- Carries bagged groceries on a small robot and tips them out over its left side.
- Datum: deck level, robot's centre; x right, y to the tail, mm. Left and right are as seen by someone facing the robot's nose.
- Goods: 5 kg, bags to 320 long (along y) and 140 deep. They must stay in during braking and slide out when the scoop is turned 80° to the left about an axis at x −130, z 72.
- Carrier beneath: y ±110, its top face falling from z 159.6 at x −56 to 137 at x 93. M4 screws come up at x −40 and 4, y ±97, through a metal floor whose top is at z 140.8; above each screw the carrier's top face has a 12 mm hole.
- Two arms, 6 thick, end under and beside the carrier's left part, at y −53 and −113, tops at z 139.
- When level, it rests on four 14 diameter rubber pads at (±53, ±171), tops at z 134.
- Room: a 500 circle, z 340.
- 4,000 a year, indoors.

The goods need a smooth bowl, and the underside needs feet, screw bosses and ribs at fixed heights. One ABS injection moulding, 3 mm thick, gives both and opens without slides.

The floor follows the carrier's 8.6° slope, so bags settle towards the back; turned 80°, it still falls at 71°. Inside it is 368 mm wide and 163 mm deep. The side walls sweep down to an open lip, and the back corners follow a circle of about 436 mm, inside the room allowed. A bead stiffens the back rim.

Four hollow feet, 14 mm across, reach down to the pads. Four bosses take M4 inserts. They stop 1 mm above the carrier's floor, which leaves room for an insert's flange to seat on the metal, so the screws don't load the plastic. Five round-nosed ribs, 2.2 mm thick, and a cross wall fill the gap over the arms, left of the carrier.

The part in FreeCAD (millimetres):

```python
"""Scoop."""

import FreeCAD as App
import Part
from FreeCAD import Vector
from math import acos, atan2, cos, degrees, hypot, radians, sin, sqrt, tan

TOP_Z = 120
DRAFT = 1
ARM_Y = (-53, -113)
PAD_X = 53
PAD_Y = 171
PAD_H = 14
HINGE = (-130, 72)
ARM_TOP = 67
ARM_MID_Y = sum(ARM_Y) / 2
SCOOP_T, SCOOP_HALF, SCOOP_R, SCOOP_RIM_Z, SCOOP_EDGE_R = 3, 187, 215, 301, 3
SCOOP_LIP, SCOOP_KEEL, SCOOP_KNEE, SCOOP_KNEE_R, SCOOP_BACK_X = (-165, 176), (107, 135), (174, 212), 95, 181
LIP_HALF, LIP_CORNER_R = 135, 130
SWEEP_CENTRE, SWEEP_A = (-18, 158), 92  # the side walls fall to the lip along an ellipse
BEAD_T, BEAD_H = 2, 4
GATE_PAD_X = 103
SCOOP_FOOT_D = 14
SCOOP_FOOT_BORE, SCOOP_FOOT_WEB = 9, 1.6
PLINTH_X, PLINTH_NOSE, PLINTH_NOSE_R, PLINTH_PITCH, PLINTH_RIBS, SCOOP_RIB_T = (-101, 23), 15, 18, 30, 5, 2.2
SCOOP_SCREW_X, SCOOP_SCREW_Y, SCOOP_BOSS_D, INSERT_D, INSERT_L = (-40, 4), 97, 10, 5, 8  # M4 heat-set inserts
INSERT_FLANGE_T = 1
CARRIER_X = (-56, 23)
CARRIER_WALL = 1.8
SIDES = (-1, 1)
FAR = 300


def heading(a, b):
    return degrees(atan2(b[1] - a[1], b[0] - a[0]))


def lean(height, angle=DRAFT):
    return height * tan(radians(angle))


def grid(x_pitch, y_pitch):
    return [(i * x_pitch / 2, k * y_pitch / 2) for i in SIDES for k in SIDES]


PADS = grid(2 * PAD_X, 2 * PAD_Y)
SCOOP_SCREWS = [(x, side * SCOOP_SCREW_Y) for side in SIDES for x in SCOOP_SCREW_X]
SADDLE_Z = HINGE[1] + ARM_TOP
BOSS_Z = SADDLE_Z + CARRIER_WALL


def outline(corners):
    """A bar that runs FAR both ways along y, its outline through corners (x, z) or (x, z, radius)."""
    points = [Vector(corner[0], -FAR, corner[1]) for corner in corners]
    bar = Part.Face(Part.makePolygon(points + points[:1])).extrude(Vector(0, 2 * FAR, 0))
    for x, z, radius in (corner for corner in corners if len(corner) == 3):
        bar = bar.makeFillet(radius, [e for e in bar.Edges if e.CenterOfMass.distanceToPoint(Vector(x, 0, z)) < 0.01])
    return bar


def inward(a, b, c, inset):
    """Corner b of an anticlockwise outline through a, b and c, with both its sides moved in by inset."""
    middle = radians(heading(a, b) + heading(b, c)) / 2
    reach = inset / cos(radians(heading(b, c) - heading(a, b)) / 2)
    return b[0] - reach * sin(middle), b[1] + reach * cos(middle)


def cones(places, low_z, high_z, low_d, high_d):
    """Drafted bosses or cored holes along z."""
    return [Part.makeCone(low_d / 2, high_d / 2, high_z - low_z, Vector(x, y, low_z)) for x, y in places]


def rib(centre, length, width, root_z, tip_z, draft=0.5):
    """A drafted block with its full size at root_z, narrowing down to tip_z."""
    height = root_z - tip_z
    x, y, slope = length / 2, width / 2, lean(height, draft)
    piece = Part.makeWedge(-x, 0, -y, slope - y, slope - x, x, height, y, y - slope, x - slope)
    piece.rotate(Vector(0, 0, 0), Vector(1, 0, 0), -90)
    piece.translate(Vector(centre[0], centre[1], root_z))
    return piece


def floor_z(x):
    """Height of the scoop's underside."""
    return SCOOP_KEEL[1] + (x - SCOOP_KEEL[0]) * tan(radians(heading(SCOOP_LIP, SCOOP_KEEL)))


def scoop_body(inset=0):
    """The scoop as a solid that runs on above its rim; with an inset, the room in it, open at the lip."""
    top = SCOOP_RIM_Z + 20
    back_x = SCOOP_BACK_X + 40 / tan(radians(heading(SCOOP_KNEE, (SCOOP_BACK_X, SCOOP_RIM_Z))))
    corners = [(-FAR, floor_z(-FAR)), SCOOP_KEEL, SCOOP_KNEE, (back_x, SCOOP_RIM_Z + 40), (-FAR, SCOOP_RIM_Z + 40)]
    corners = [inward(a, b, c, inset) for a, b, c in zip(corners[-1:] + corners[:-1], corners, corners[1:] + corners[:1])]
    corners[2] = (*corners[2], SCOOP_KNEE_R - inset)
    plan = Part.makeLoft([scoop_plan(inset, top), scoop_plan(inset, TOP_Z)], True, True)
    piece = outline(corners).common(plan)
    edges = [e for e in piece.Edges if e.BoundBox.ZMin < SCOOP_RIM_Z and e.BoundBox.XMax > SCOOP_LIP[0]]
    return piece.makeFillet(SCOOP_EDGE_R - inset / 2, edges)


def scoop_plan(inset, z):
    """Two straight sides, and back corners that stay within the turning circle."""
    grow = lean(z - SCOOP_KEEL[1]) - inset
    half, radius = SCOOP_HALF + grow, SCOOP_R + grow
    corner_x, mouth_x = sqrt(radius**2 - half**2), SCOOP_LIP[0] - 10 - inset
    back = Part.Arc(Vector(corner_x, half, z), Vector(radius, 0, z), Vector(corner_x, -half, z)).toShape()
    sides = Part.makePolygon([Vector(corner_x, -half, z), Vector(mouth_x, -half, z), Vector(mouth_x, half, z), Vector(corner_x, half, z)])
    return Part.Wire([back] + sides.Edges)


def above_rim():
    """All that lies over the scoop's rim, the sweep of its side walls and its lip."""
    pitch = radians(heading(SCOOP_LIP, SCOOP_KEEL))
    inside = SCOOP_T / cos(pitch)
    x, z = SWEEP_CENTRE
    height, fall = SCOOP_RIM_Z - z, SWEEP_A * tan(pitch)
    # the sweep runs from the rim down to where the ellipse meets the floor
    end = atan2(fall, height) + acos((floor_z(x) + inside - z) / hypot(height, fall))
    ellipse = Part.Ellipse(Vector(x, -FAR, SCOOP_RIM_Z), Vector(x - SWEEP_A, -FAR, z), Vector(x, -FAR, z))
    sweep = Part.ArcOfEllipse(ellipse, 0, end).toShape()
    rest = Part.makePolygon([ellipse.value(end), Vector(-FAR, -FAR, floor_z(-FAR) + inside), Vector(-FAR, -FAR, 2 * FAR),
                             Vector(FAR, -FAR, 2 * FAR), Vector(FAR, -FAR, SCOOP_RIM_Z), Vector(x, -FAR, SCOOP_RIM_Z)])
    return Part.Face(Part.Wire([sweep] + rest.Edges)).extrude(Vector(0, 2 * FAR, 0))


def foot_cores(depth):
    """The two hollows of a foot; its rim and the web between them stand on the pad."""
    core = cones([(0, 0)], 0, depth, SCOOP_FOOT_BORE, SCOOP_FOOT_BORE - 2 * lean(depth, 0.6))[0]
    return core.cut(rib((0, 0), SCOOP_FOOT_D, SCOOP_FOOT_WEB + 2 * lean(depth, 0.6), depth + 1, -1, 0.6))


def scoop_plinth(root_z):
    """Round-nosed ribs and a cross wall round the carrier's end; the rib over the front arm runs on and closes the carrier's open front end."""
    (nose, end), wall_x, sole = PLINTH_X, CARRIER_X[0] - SCOOP_RIB_T, SADDLE_Z + 0.5
    ribs = []
    for k in range(PLINTH_RIBS):
        y = ARM_MID_Y + (k - PLINTH_RIBS // 2) * PLINTH_PITCH
        stop = end if y == ARM_Y[1] else wall_x
        ribs.append(rib(((nose + stop) / 2 - 1, y), stop - nose + 2, SCOOP_RIB_T, root_z, SADDLE_Z))
    wall = rib((wall_x, ARM_MID_Y), SCOOP_RIB_T, (PLINTH_RIBS - 1) * PLINTH_PITCH + SCOOP_RIB_T, root_z, SADDLE_Z)
    plinth = wall.multiFuse(ribs).removeSplitter()
    return plinth.common(outline([(nose, root_z), (nose + PLINTH_NOSE, sole, PLINTH_NOSE_R), (FAR, sole), (FAR, root_z)]))


foot_z, root_z = TOP_Z + PAD_H, floor_z(PLINTH_X[0]) + 1
wall_end = (SWEEP_CENTRE[0] - SWEEP_A, SCOOP_HALF + 1)

underside = scoop_plinth(root_z).multiFuse(
    cones(PADS, foot_z, root_z, SCOOP_FOOT_D, SCOOP_FOOT_D + 0.7)
    + cones(SCOOP_SCREWS, BOSS_Z + INSERT_FLANGE_T, root_z, SCOOP_BOSS_D, SCOOP_BOSS_D + 0.6)
    + cones([(GATE_PAD_X, 0)], foot_z, root_z, 6.5, 7.5)  # gate pad
)
underside = underside.cut(scoop_body(SCOOP_T / 2))

bead = outline([(SCOOP_BACK_X - 1, SCOOP_RIM_Z + 1), (SCOOP_BACK_X + BEAD_T, SCOOP_RIM_Z + 1), (SCOOP_BACK_X + BEAD_T - 0.5, SCOOP_RIM_Z - BEAD_H + 1),
                (SCOOP_BACK_X - 1, SCOOP_RIM_Z - BEAD_H)])
bead_top = SCOOP_RIM_Z + 2
bead = bead.common(Part.makeLoft([scoop_plan(0.5, bead_top), scoop_plan(0.5, bead_top - 2 * BEAD_H)], True, True))

piece = scoop_body().multiFuse([bead, underside])
piece = piece.cut(scoop_body(SCOOP_T))
piece = piece.cut(above_rim())

# the lip and its cut corners
lip_end, side_end = Vector(SCOOP_LIP[0], LIP_HALF, 0), Vector(wall_end[0], wall_end[1], 0)
chord = side_end - lip_end
sagitta = LIP_CORNER_R - sqrt(LIP_CORNER_R**2 - (chord.Length / 2) ** 2)
middle = (lip_end + side_end) * 0.5 + Vector(-chord.y, chord.x, 0).normalize() * sagitta
corner = Part.Arc(lip_end, middle, side_end).toShape()
lip = Part.makeLine(Vector(SCOOP_LIP[0], -LIP_HALF, 0), lip_end)
around = Part.makePolygon([side_end, Vector(wall_end[0], FAR, 0), Vector(-FAR, FAR, 0), Vector(-FAR, -FAR, 0),
                           Vector(wall_end[0], -FAR, 0), Vector(wall_end[0], -wall_end[1], 0)])
edges = [lip, corner] + around.Edges + [corner.mirror(Vector(0, 0, 0), Vector(0, 1, 0))]
piece = piece.cut(Part.Face(Part.Wire(edges)).extrude(Vector(0, 0, FAR)))

for x, y in PADS:
    piece = piece.cut(foot_cores(floor_z(x) - foot_z).translated(Vector(x, y, foot_z)))
for x, y in SCOOP_SCREWS:
    piece = piece.cut(cones([(x, y)], BOSS_Z, floor_z(x) - 0.5, INSERT_D - 0.1, INSERT_D - 0.5)[0])
piece = piece.cut(cones(SCOOP_SCREWS, BOSS_Z, BOSS_Z + INSERT_L, INSERT_D + 0.05, INSERT_D - 0.1))

result = piece.removeSplitter()
Part.show(result)
```
